- Supports a breaker's long main shaft between its end bearings, so that the poles can't bend it.
- Datum: y back from the front covers, z up from the feet.
- Shaft: 25 mm, axis at y 48, z 243, already in place when this part is brought in from the front.
- It runs in a plastic half liner, open to the rear, with a groove 4.2 mm wide and 29.7 mm across its floor.
- Above is a steel beam, underside at z 284, y 10 to 68. It has two 6.6 mm holes at y 27 and 51, 17 mm to one side of the middle of the liner's groove.
- The pole housings begin at y 68.
- Load: the poles push the shaft forward, about 700 N a pole when closed. In a 220 kA peak a bearing may see 4.8 kN, an estimate still to be tested.
- 6,000 a year.

The shaft is pushed forward and is already there at assembly, so the bearing seat can be a notch open to the rear. The hanger slides on from the front and the load presses the shaft into the closed end.

It is a T of S235: an upright web of 4 mm, which fits the liner's groove, and a foot of 8 mm plate welded across its top, under the beam. At 6,000 a year the web is blanked from strip, the foot is cut by laser and tapped, and a jig holds the two for welding.

The notch is 30 mm wide for the liner. In front of it the web narrows to about 14 mm at shaft height and widens upward to 46 mm, as the bending grows toward the foot. The web's weakest section lies near z 254, where 22 mm remain: 4800 x 11 / 317 = 167 N/mm², below the steel's 235.

The foot is 46 mm long and 48 mm wide and has four M6 threads, 17 mm to each side of the web's middle. With the threads in the foot, the screws go in from above the beam and nobody has to hold a nut beside the shaft.

The 4.8 kN peak sets the foot's thickness and its screws on both sides. The push acts 41 mm below the beam and tilts the foot about its front edge, which pulls at the rear with 4800 x 41 x 35 / (35² + 11²) = 5100 N. A 4 mm foot bent from the web, with clinch nuts on one side only, is too weak for that: even if the bend and the nut share the bending over the 11 mm between them, a strip 23 mm wide sees 5100 x 5.5 / 61 = 460 N/mm², about twice the steel's 235. With a screw on each side of the web, each rear screw pulls 2600 N, and the 8 mm plate sees 2600 x 15 / 245 = 159 N/mm². The web ends under the plate at z 276, with a fillet weld 2.5 mm thick along each side, which sees 4800 x 33 / 1760 = 90 N/mm².

The beam has holes for one side only, so its designer is asked for two more 6.6 mm holes at each hanger, at y 27 and 51, 17 mm to the other side of the groove's middle. At the second hanger from the left, a new hole would come under the foot of the connector's bracket, and that foot's screws, which end 1 mm below the beam, would meet the plate. The beam's designer is therefore also asked to move this hanger, with all its holes, 25 mm to the left. The shaft's span beside it grows from 92 to 117 mm, still less than the 188 mm on the right.

The part in FreeCAD (millimetres):

```python
"""Shaft hanger."""

import FreeCAD as App
import Part
from FreeCAD import Vector

SCREW_D = 6  # M6 threads, drawn at their outer diameter
UPPER_WEB = 284
SHAFT = (48, 243)
FRAME_T = 4
FOOT_W, FOOT_T = 48, 8
FOOT_SCREW_Y, FOOT_SCREW_X = (27, 51), 17  # x to each side of the web's middle


def rounded(shape, centre, radius):
    """The shape with the edge centred on a point filleted."""
    edges = [e for e in shape.Edges if e.CenterOfMass.distanceToPoint(centre) < 1e-6]
    return shape.makeFillet(radius, edges)


def shaft_notch(radius, reach=30):
    y, z = SHAFT
    top, bottom = Vector(0, y, z + radius), Vector(0, y, z - radius)
    arc = Part.Arc(top, Vector(0, y - radius, z), bottom).toShape()
    sides = Part.makePolygon([bottom, bottom + Vector(0, reach, 0), top + Vector(0, reach, 0), top])
    return Part.Face(Part.Wire([arc] + sides.Edges)).extrude(Vector(-FRAME_T, 0, 0))


# An upright plate with a thicker, tapped foot welded across its top
web_top = UPPER_WEB - FOOT_T
corners = [(16, web_top), (16, 250), (30, 218), (62, 218), (62, web_top)]
outline = Part.makePolygon([Vector(0, y, z) for y, z in corners + corners[:1]])
web = Part.Face(outline).extrude(Vector(-FRAME_T, 0, 0))
foot = Part.makeBox(FOOT_W, 62 - 16, FOOT_T, Vector(-(FRAME_T + FOOT_W) / 2, 16, web_top))
hanger = web.fuse(foot).removeSplitter()

# The corners of the web
for y, z, radius in ((16, 250, 10), (30, 218, 8), (62, 218, 3)):
    hanger = rounded(hanger, Vector(-FRAME_T / 2, y, z), radius)

foot_screws = [
    Part.makeCylinder(SCREW_D / 2, FOOT_T, Vector(x - FRAME_T / 2, y, web_top))
    for x in (-FOOT_SCREW_X, FOOT_SCREW_X) for y in FOOT_SCREW_Y
]

result = hanger.cut([shaft_notch(15)] + foot_screws)
Part.show(result)
```
